The moving end of a cable chain has to be carried by a gantry's foot, to one side of it and behind it. Take as datum the foot's flat rear face and the middle of the chain, which is 64 mm wide. Seen from the front, with that face turned away, the foot has two M4 threads 88 and 106 mm to the right of that middle, and the face runs from 80 mm rightward. The chain's end bracket hangs with its flat mounting foot upward, 18.5 mm below those threads; its two M4 screws come from below, 30 mm apart and 46 mm behind the face. Chain and cables pull with about 20 N in any direction as the gantry speeds up. Two earth leads end here as well, each needing an M4 stud of its own on bare metal. Quantity: 120 a year.

An angle of 4 mm stainless 304, laser cut and bent once, joins the two faces. Stainless also gives the earth leads a bare surface that stays conductive without plating.

The angle is 148 mm long. It covers the chain's full width and runs on 36 mm across the foot, where its 26 mm upright takes the two screws. The other leg reaches 62 mm back, over the chain's end, which bolts to its underside.

The chain hangs 88 mm beside the nearer screw and 106 mm beside the other, and they are 18 mm apart. So 20 N up or down loads the nearer one crosswise with 20 × 106 / 18 = 118 N, which is little for an M4.

The chain's screws come from below, and stainless screws can seize in a thread cut in 304. The holes are therefore 5.4 mm, for clinched M4 nuts of hardened stainless steel; ordinary ones are too soft to bite into 304. Two more, 25 mm behind the foot, take the earth studs, 20 mm apart so that the lugs don't touch.

The part in build123d (millimetres):

```python
"""X chain bracket. From the left foot's back out over the chain's moving end"""

from collections import namedtuple
from build123d import *

X, Y, Z = Vector(1, 0, 0), Vector(0, 1, 0), Vector(0, 0, 1)
CLEAR = {2.5: 2.9, 3: 3.4, 4: 4.5, 5: 5.5, 6: 6.6}
CLINCH_HOLE = 5.4  # self-clinching nut M4
Module = namedtuple("Module", "name width height wall corner end slider hood blocks pad pad_hole pose ports top_port rails sensors sensor_z flag")
LEFT = Module("X", width=150, height=76, wall=3, corner=4, end=606, slider=166, hood=200, blocks=63, pad=70, pad_hole=63, pose=312,
              ports=((50, 6), (66, 6)), top_port=66, rails=(161, 390, 512), sensors=(159, 366, 495), sensor_z=-20, flag=24)
RIGHT = Module("Guide", width=120, height=66, wall=2, corner=2, end=580, slider=130, hood=160, blocks=38, pad=60, pad_hole=54, pose=312,
               ports=((24, 12),), top_port=56, rails=(), sensors=(), sensor_z=0, flag=0)
BEAM = Module("Y", width=120, height=76, wall=2, corner=2, end=782, slider=166, hood=200, blocks=63, pad=60, pad_hole=54, pose=406,
              ports=((24, 6),), top_port=56, rails=(154, 572), sensors=(137, 576, 608), sensor_z=-11, flag=-18)
BASE_SPACING = 700
FOOT_L = 96
BEAM_END = (BASE_SPACING + RIGHT.width) / 2
FOOT_BACK = LEFT.pose + FOOT_L / 2
CARRIAGE_X = BEAM_END - BEAM.pose
Z_HUB_Y = 290
CHAIN_END_SCREW = (24, 15)
CHAIN_END_FOOT = 12
Chain = namedtuple("Chain", "name links still lower radius rise fixed_pin moving_pin side")
X_CHAIN, Y_CHAIN = Chain("X", 21, 1, 9, 65, 144, 300, 382, -1), Chain("Y", 33, 14, 23, 43, 95, -305, 20, 1)
TRAY_T = 1.5
BRACKET_T = 4
X_TRAY_W = 104
X_TRAY_Z = 3
X_TRAY_FLANGE = 26
X_GUARD_Y = (160, 430)
EARTH_TAB = ((-390, -340), (-6, 30))  # on the Y tray's floor
X_CHAIN_X, Y_CHAIN_Y = -484, 381
Y_TRAY_Z = 237
X_BRACKET_X, X_BRACKET_L, X_BRACKET_SCREWS_X, X_BRACKET_SCREW_Z = (-516, -368), 62, (-396, -378), 191


def at(point, z_dir=Z, x_dir=None):
    """The place whose z axis points along z_dir."""
    return Plane(point, x_dir or (Y if abs(Vector(z_dir).X) > 0.9 else X), z_dir).location


def both(x):
    return (-x, x)


def outline(points, mode=Mode.ADD):
    """A polygon through the points, whichever way round they run."""
    area = sum(a[0] * b[1] - b[0] * a[1] for a, b in zip(points, [*points[1:], points[0]]))
    Polygon(*(points if area > 0 else points[::-1]), align=None, mode=mode)


def drilled(d, depth, normal, points):
    with Locations(*(at(p, normal) for p in points)):
        Hole(d / 2, depth)


def folded(plane, points, t):
    """The section of a sheet with square bends of inner radius t. The points follow one face; the metal lies on their left."""
    face = [Vector(p) for p in points]
    lefts = [Z.cross((b - a).normalized()) * t for a, b in zip(face, face[1:])]
    back = [p + a + b for p, a, b in zip(face, [Vector(), *lefts], [*lefts, Vector()])]
    with BuildSketch(plane, mode=Mode.PRIVATE) as section:
        outline([(p.X, p.Y) for p in face + back[::-1]])
        for k in range(1, len(face) - 1):
            inner, outer = (back[k], face[k]) if lefts[k - 1].cross(lefts[k]).Z > 0 else (face[k], back[k])
            fillet(section.vertices().sort_by_distance(inner)[0], t)
            fillet(section.vertices().sort_by_distance(outer)[0], 2 * t)
    return section.sketch


X_TRAY_X = -(BASE_SPACING + LEFT.width) / 2
X_CHAIN_Z, Y_CHAIN_Z = (z + TRAY_T + CHAIN_END_FOOT for z in (X_TRAY_Z, Y_TRAY_Z))
X_BRACKET_Z = X_CHAIN_Z + X_CHAIN.rise + CHAIN_END_FOOT
Y_BRACKET_Z = Y_CHAIN_Z + Y_CHAIN.rise + CHAIN_END_FOOT
STUDS = {"X tray": [at((X_TRAY_X - X_TRAY_W + TRAY_T, X_GUARD_Y[1] - 15, X_TRAY_FLANGE), X, -Y)],
         "X chain bracket": [at((x, FOOT_BACK + 25, X_BRACKET_Z + BRACKET_T), Z, Y) for x in (-445, -425)],
         "Y tray": [at((EARTH_TAB[0][0] + 10, Y_CHAIN_Y + y, Y_TRAY_Z + TRAY_T), Z, way) for y, way in ((4, -X), (20, X))],
         "Y chain bracket": [at((CARRIAGE_X, Z_HUB_Y + 40, Y_BRACKET_Z), -Z, -X)]}


def stud_holes(piece, origin=(0, 0, 0), under=0):
    """Where a sheet's studs stand from its origin; under is a depth below their face."""
    return [(place * Pos(0, 0, -under)).position - origin for place in STUDS[piece]]


left, right = (x - X_CHAIN_X for x in X_BRACKET_X)
with BuildPart() as bracket:
    extrude(folded(Plane.YZ.offset(left), [(0, 26), (0, 0), (X_BRACKET_L, 0)], BRACKET_T), right - left)
    drilled(CLEAR[4], BRACKET_T, Y, [(x - X_CHAIN_X, BRACKET_T, X_BRACKET_SCREW_Z - X_BRACKET_Z) for x in X_BRACKET_SCREWS_X])
    drilled(CLINCH_HOLE, BRACKET_T, Z, stud_holes("X chain bracket", (X_CHAIN_X, FOOT_BACK, X_BRACKET_Z)))
    drilled(CLINCH_HOLE, BRACKET_T, Z, [(x, X_CHAIN.moving_pin + CHAIN_END_SCREW[0] - FOOT_BACK, BRACKET_T) for x in both(CHAIN_END_SCREW[1])])

result = bracket.part
```
